- Hinge pin of an upright shoulder swivel that is turned by hand and then locked.
- Datum: middle of the hinge, axis upright.
- It is fixed in a steel eye, 14 mm high with an 11.95 mm bore, centred on the datum.
- Above and below, it turns in two plain bushes of 12 mm bore, each from 7.1 to 15.1 mm off the datum.
- A 5 mm lock stem slides up and down through its middle.
- A coil spring 8 mm across pushes the stem's button down. It is 12.5 mm long when the button's face lies 19.6 mm below the datum.
- A lock plate rests 15.1 mm above the datum, and the pushed button rises to 15.1 below. The pin must touch neither.
- The arm tips the hinge with up to 52 N m.
- 100 a year, for indoor use.

The pin is both hinge and guide for the lock, so it has to be hollow and still take 52 N m. The bush centres are 22.2 mm apart, which gives 52,000 / 22.2 = 2.3 kN on each, or 24 MPa in the bush.

I turn it from 42CrMo4 and grind the outside to 11.975 mm. One diameter does both jobs: it runs freely in the bushes and grips the 11.95 mm eye by 0.025 mm. At 29.8 mm long it ends 0.2 mm inside both outer faces, so plate and button rest on their own stops.

The stem gets a 5.2 mm bore. From below, an 8.5 mm well takes the spring and ends 7.1 mm under the datum, where the spring's length puts its seat. The well makes the weakest section, just outside the eye. There the bending is 2,340 × 4 = 9,400 N mm on 126 mm³, about 75 MPa, which this steel carries easily. Chamfers of 0.5 mm lead it through bushes and eye.

The model, in OpenSCAD:

```openscad
// Swivel pin.

$fn = 96;

F7 = 0.025;
SWIVEL_BUSH = [12, 14, 8];
LUG_GAP = 14.2;
LOCK_STEM = 5;
SPRING_WELL = [8.5, 8];

PIN_R = (SWIVEL_BUSH[0] - F7) / 2;
LUG_HALF = LUG_GAP / 2 + SWIVEL_BUSH[2];
PIN_BORE = LOCK_STEM + 0.2;
SPRING_SEAT = SPRING_WELL[1] - LUG_HALF;

// A half section of corners [radius, z], for rotate_extrude.
SWIVEL_PIN_PROFILE = [
    [SPRING_WELL[0] / 2, 0.2 - LUG_HALF],
    [PIN_R - 0.5, 0.2 - LUG_HALF],
    [PIN_R, 0.7 - LUG_HALF],
    [PIN_R, LUG_HALF - 0.7],
    [PIN_R - 0.5, LUG_HALF - 0.2],
    [PIN_BORE / 2, LUG_HALF - 0.2],
    [PIN_BORE / 2, SPRING_SEAT],
    [SPRING_WELL[0] / 2, SPRING_SEAT]
];

module swivel_pin() {
    rotate_extrude()
        polygon(SWIVEL_PIN_PROFILE);
}

swivel_pin();
```
